This side plate of a floating cradle carries a sweeper's roller and its belt drive. The pivot's axis is the datum, with sizes given back and up; the pivot is a sleeve of 26 mm. On the inner face sit a cross tube of 34 mm at (-54, -10), a NEMA 34 motor at (-21, 94) with a 73 mm pilot and four M6 screws 69.6 mm square, and the roller's flange bearing at (180, -24.5), with M10 bolts 90 mm apart on a level line. The roller's pulley begins 12.5 mm outside that face. The belt needs 2 mm of adjustment either way. A guard stands on M6 studs at (42, 57) and (92, 27). A skid's upper face runs through (66, -53), (155, -95), (210, -95) and (245, -67). Torque at the roller is 9 N m, peaking at 18; 200 a year.

Everything that must stay in line with the belt sits on one plate, laser cut from 10 mm S235. The thickness follows from the bearing's bolts. The pulley runs only 2.5 mm beyond the plate, so there is no room for nuts. Tapped through 10 mm, M10 has about six turns, and nothing stands out.

Motor pilot and screw holes are slots with 2.5 mm of travel each way. The belt runs at a slant to them, so its centre distance changes by about 2.2 mm. This does without a tensioner.

The lower edge follows the skid's upper face, so the skid is welded along its whole length. A stone then lifts the cradle through the plate and not through the belt. The sleeve passes through a 26.2 mm hole and is welded in. A 12 mm hole opens into the cross tube, and two M6 threads take the guard's studs.

The model, in build123d:

```python
"""Drive arm. The motor slides in slots to tension the belt."""

from math import asin, atan2, cos, degrees, dist, radians, sin, tan
from build123d import *

SLEEVE_D = 26
ROLLER_Y = 640
ROLLER_D = 250
CASE_T = 3
CRADLE = (460, 150)
CRADLE_T = 10
MOTOR_AT = (-21, 94)
TIE_AT = (-54, -10)
ROLLER_AT = (ROLLER_Y - CRADLE[0], ROLLER_D / 2 + 0.5 - CRADLE[1])
FLANGE_BOLTS = 90
MOTOR_BOLTS, MOTOR_PILOT = 69.6, 73  # NEMA 34
TAKE_UP = 2.5
BELT_GUARD_SCREWS = [(42, 57), (92, 27)]
SHOE = [(-115, -30), (-25, -72), (30, -72), (66, -44)]


def level(z):
    return Plane.XY.offset(z)


def polar(r, angle, about=(0, 0)):
    return about[0] + r * cos(radians(angle)), about[1] + r * sin(radians(angle))


def grid(a, b, about=(0, 0)):
    return [(about[0] + u, about[1] + v) for u in sorted({-a / 2, a / 2}) for v in sorted({-b / 2, b / 2})]


def outline(corners):
    """A face through corners (u, v) or (u, v, radius)."""
    runs = []
    for before, here, after in zip([corners[-1], *corners], corners, [*corners[1:], corners[0]]):
        p = Vector(*here[:2])
        if len(here) < 3 or not here[2]:
            runs.append([p])
            continue
        a, b = (Vector(*before[:2]) - p).normalized(), (Vector(*after[:2]) - p).normalized()
        half = radians(a.get_angle(b)) / 2
        runs.append([p + a * here[2] / tan(half), p + (a + b).normalized() * here[2] * (1 / sin(half) - 1), p + b * here[2] / tan(half)])
    edges = []
    for run, then in zip(runs, [*runs[1:], runs[0]]):
        if len(run) == 3:
            edges.append(Edge.make_three_point_arc(*run))
        if (then[0] - run[-1]).length > 1e-6:
            edges.append(Edge.make_line(run[-1], then[0]))
    face = Face(Wire(edges))
    return face if face.normal_at().Z > 0 else -face


def shifted(corners, by, closed=True):
    """Corners moved to the left of their run; radii stay concentric."""
    out = []
    for k, here in enumerate(corners):
        p = Vector(*here[:2])
        a, b = p - Vector(*corners[k - 1][:2]), Vector(*corners[(k + 1) % len(corners)][:2]) - p
        if not closed:
            a, b = (b if k == 0 else a), (a if k == len(corners) - 1 else b)
        a, b = a.normalized(), b.normalized()
        q = p + Vector(-a.Y - b.Y, a.X + b.X) * by / (1 + a.dot(b))
        out.append((q.X, q.Y, here[2] - by * (1 if a.cross(b).Z > 0 else -1)) if len(here) > 2 else (q.X, q.Y))
    return out


def lobes(*circles):
    """The outline that a string takes round circles (u, v, radius), listed anticlockwise."""
    sides = [degrees(atan2(b[1] - a[1], b[0] - a[0]) + asin((a[2] - b[2]) / dist(a[:2], b[:2]))) - 90 for a, b in zip(circles, [*circles[1:], circles[0]])]
    edges = []
    for k, (a, b) in enumerate(zip(circles, [*circles[1:], circles[0]])):
        middle = sides[k - 1] + (sides[k] - sides[k - 1]) % 360 / 2
        edges.append(Edge.make_three_point_arc(*(polar(a[2], angle, a) for angle in (sides[k - 1], middle, sides[k]))))
        edges.append(Edge.make_line(polar(a[2], sides[k], a), polar(b[2], sides[k], b)))
    return Face(Wire(edges))


def prism(sketch, plane, depth, mode=Mode.ADD, taper=0):
    """Extrudes a sketch from a plane, in the piece that is being built."""
    return extrude(plane * sketch, depth, dir=plane.z_dir, taper=taper, mode=mode)


def sheet(sketch, t):
    """A flat blank, half its thickness to each side of z = 0."""
    prism(sketch, level(-t / 2), t)


def cut_out(sketch):
    prism(sketch, level(-20), 40, Mode.SUBTRACT)


def pierce(points, d):
    holes(points, d, level(-20), 40)


def studs(points, d, plane, depth, mode=Mode.ADD):
    extrude([plane * Pos(*p) * Face(Wire.make_circle(d / 2)) for p in points], depth, dir=plane.z_dir, mode=mode)


def holes(points, d, plane, depth):
    studs(points, d, plane, depth, Mode.SUBTRACT)


SHOE_LINE = [(ROLLER_AT[0] + u, ROLLER_AT[1] + v) for u, v in SHOE]


def pivot_holes():
    pierce([(0, 0)], SLEEVE_D + 0.2)
    pierce([TIE_AT], 12)


def bearing_holes():
    pierce([ROLLER_AT], 32)
    pierce(grid(FLANGE_BOLTS, 0, ROLLER_AT), 10)


(y, z), edge = MOTOR_AT, shifted(SHOE_LINE, CASE_T / 2, False)
sole = [edge[0], *[(*corner, CASE_T) for corner in edge[1:-1]], edge[-1]]
with BuildPart() as p:
    sheet(outline([(-76, -34, 20), *sole, (edge[-1][0], ROLLER_AT[1] + 34, 20), (y + 52, z + 49, 8), (-72, z + 49, 8)]), CRADLE_T)
    for (u, v), r in ((MOTOR_AT, MOTOR_PILOT / 2 + 0.15), *[(bolt, 3.6) for bolt in grid(MOTOR_BOLTS, MOTOR_BOLTS, MOTOR_AT)]):
        cut_out(lobes((u - TAKE_UP, v, r), (u + TAKE_UP, v, r)))
    pivot_holes()
    bearing_holes()
    pierce(BELT_GUARD_SCREWS, 6)

result = p.part
```
